- **Purpose:** cover 25 glass slides standing in a box base, hold itself on without a separate fastener, and carry an index card and the next box. Datum: centre of the seam plane, z up.
- **Base lip:** 82.7 x 135.7 mm outside at z = 0, 5 mm high, narrowing at 1° a side, corners R2. Four pads on its long sides, 50 mm either side of mid-length, reach 41.8 mm from the centre plane at z = 0 and follow the same taper to z = 3. The lip yields at 185 N/mm there.
- **Base shoulder:** flat at z = 0, out to 88 x 141 mm; sides to be flush.
- **Hold:** 5 to 20 N straight pull, friction 0.4.
- **Slides:** tops at z = 13, never loaded.
- **Card:** 81.6 x 134.6 x 0.3 mm, flat under the top.
- **Box above:** four L-shaped corner feet, 0.75 mm high, 65.2 x 118.2 mm between inner faces, legs 12 mm; 50 N in all.
- **Room:** 22 mm above the seam.
- **Conditions:** -20 to 60 °C, detergent, brief ethanol wipes.
- **Yearly need:** 100,000.

The grip sets the inside width. At 83.27 mm the skirt's long walls stand 41.635 mm from the centre, so each pad overlaps them by 0.165 mm, which skirt and lip share. I estimate a 2.4 mm wall at 65 N/mm; with the lip that makes 48 N/mm, and four pads hold about 13 N. Moulding scatter, which I put at 0.09 mm a side for the two parts together, spreads that from 5.8 to 19.6 N, inside the 5 to 20 N asked. At an inside width of 83.2 mm the overlap would be 0.2 mm and the hold 8 to 22 N, so the tightest lids would pass the limit by 2 N. This is to be tested on mouldings.

High-impact polystyrene, injection moulded, keeps such a fit because it shrinks only about 0.5%. The skirt's 1° draft matches the lip's taper, so the 0.165 mm overlap is the same all the way up a pad's flank.

The ceiling is at z = 14.3: slide tops at 13, 1 mm of headroom and the card. It is 2.2 mm thick, close to the walls, so the tray cools evenly. Inner edges are only R0.5, which leaves the card a flat bed.

The rim lands on the shoulder with a 1.5 mm flat and passes the stack load down. Four L-shaped ridges on top sit inside the feet with 0.4 mm of play.

The model, in FreeCAD:

```python
"""Lid."""

import math

import FreeCAD as App
import Part
from FreeCAD import Vector

LENGTH = 141
WIDTH = 88
CORNER, BACK_EDGE, SEAM_EDGE, INNER_EDGE, DRAFT = 2.5, 1.5, 0.4, 0.5, 1
CEILING_T = 2.2
GATE_W, GATE_DEPTH, GATE_SIDES, GATE_SCAR = 6, 1.8, 80, 0.1  # the trimmed gate, halfway along one long edge
FOOT_H, FOOT_W, FOOT_LEG, FOOT_DRAFT = 0.75, 1.4, 12, 10
FOOT_INSET, STACK_PLAY = 10, 0.3
LID_H, SKIRT = 16.5, 2.4
CEILING_Z = LID_H - CEILING_T
SKIRT_L, SKIRT_W = LENGTH - 2 * SKIRT, 83.27  # inside, at the rim; the width sets the grip on the base's pads


def slope(angle):
    return math.tan(math.radians(angle))


def rounded_rectangle(width, length, radius, z):
    x, y = width / 2 - radius, length / 2 - radius
    arcs = [
        Part.makeCircle(radius, Vector(cx, cy, z), Vector(0, 0, 1), start, start + 90)
        for cx, cy, start in [(x, y, 0), (-x, y, 90), (-x, -y, 180), (x, -y, 270)]
    ]
    edges = []
    for arc, following in zip(arcs, arcs[1:] + arcs[:1]):
        edges += [arc, Part.makeLine(arc.Vertexes[-1].Point, following.Vertexes[0].Point)]
    return Part.Wire(edges)


def tapered_box(width, length, height, draft):
    """A box centred on the origin, standing on XY, its four sides leaning inwards."""
    x, y = width / 2, length / 2
    lean = height * slope(draft)
    wedge = Part.makeWedge(-x, 0, -y, -y + lean, -x + lean, x, height, y, y - lean, x - lean)
    return wedge.rotated(Vector(0, 0, 0), Vector(1, 0, 0), 90)


def gate_section(x):
    bottom, top = GATE_W / 2, GATE_W / 2 - GATE_DEPTH / slope(GATE_SIDES)
    z = SEAM_EDGE
    return Part.Face(Part.makePolygon([
        Vector(x, -bottom, z),
        Vector(x, bottom, z),
        Vector(x, top, z + GATE_DEPTH),
        Vector(x, -top, z + GATE_DEPTH),
        Vector(x, -bottom, z),
    ]))


def shell_blank(height, side_draft):
    """The outside of the lid, seam down."""
    seam = rounded_rectangle(WIDTH, LENGTH, CORNER, 0)
    back = rounded_rectangle(
        WIDTH - 2 * height * slope(side_draft), LENGTH - 2 * height * slope(DRAFT), CORNER, height
    )
    blank = Part.makeLoft([seam, back], True, True)
    blank = blank.makeFillet(BACK_EDGE, max(blank.Faces, key=lambda f: f.CenterOfMass.z).Edges)
    blank = blank.makeFillet(SEAM_EDGE, min(blank.Faces, key=lambda f: f.CenterOfMass.z).Edges)
    # gate scar
    gate = gate_section(WIDTH / 2 + GATE_SCAR).extrude(Vector(-SEAM_EDGE, 0, 0))
    return blank.fuse(gate).removeSplitter()


def stacking_corners(inset):
    length, width = LENGTH - 2 * inset, WIDTH - 2 * inset
    lean = FOOT_H * slope(FOOT_DRAFT)
    corner = tapered_box(FOOT_LEG, FOOT_LEG, FOOT_H, FOOT_DRAFT)
    corner.translate(Vector((width - FOOT_LEG) / 2, (length - FOOT_LEG) / 2, 0))

    # the space inside the L, widening upwards around a conical corner
    x, y = width / 2 - FOOT_W, length / 2 - FOOT_W
    along_y = Part.Face(Part.makePolygon([
        Vector(0, 0, 0), Vector(x, 0, 0), Vector(x + lean, 0, FOOT_H), Vector(0, 0, FOOT_H), Vector(0, 0, 0),
    ])).extrude(Vector(0, y, 0))
    along_x = Part.Face(Part.makePolygon([
        Vector(0, 0, 0), Vector(0, y, 0), Vector(0, y + lean, FOOT_H), Vector(0, 0, FOOT_H), Vector(0, 0, 0),
    ])).extrude(Vector(x, 0, 0))
    cone = Part.makeCone(0, lean, FOOT_H, Vector(x, y, 0), Vector(0, 0, 1), 90)
    corner = corner.cut([along_y, along_x, cone]).removeSplitter()

    pair = corner.fuse(corner.mirror(Vector(0, 0, 0), Vector(1, 0, 0)))
    return pair.fuse(pair.mirror(Vector(0, 0, 0), Vector(0, 1, 0)))


lid = shell_blank(LID_H, DRAFT)
lid = lid.cut(tapered_box(SKIRT_W, SKIRT_L, CEILING_Z, DRAFT))
# all edges of the cavity: rim, corners and ceiling
cavity_edges = [
    e for e in lid.Edges
    if abs(e.CenterOfMass.x) < SKIRT_W / 2 + 0.1
    and abs(e.CenterOfMass.y) < SKIRT_L / 2 + 0.1
    and e.CenterOfMass.z < CEILING_Z + 0.1
]
lid = lid.makeFillet(INNER_EDGE, cavity_edges)
# stacking ridges
ridges = stacking_corners(FOOT_INSET + FOOT_W + STACK_PLAY)
ridges.translate(Vector(0, 0, LID_H))
lid = lid.fuse(ridges).removeSplitter()

result = lid
Part.show(result)
```
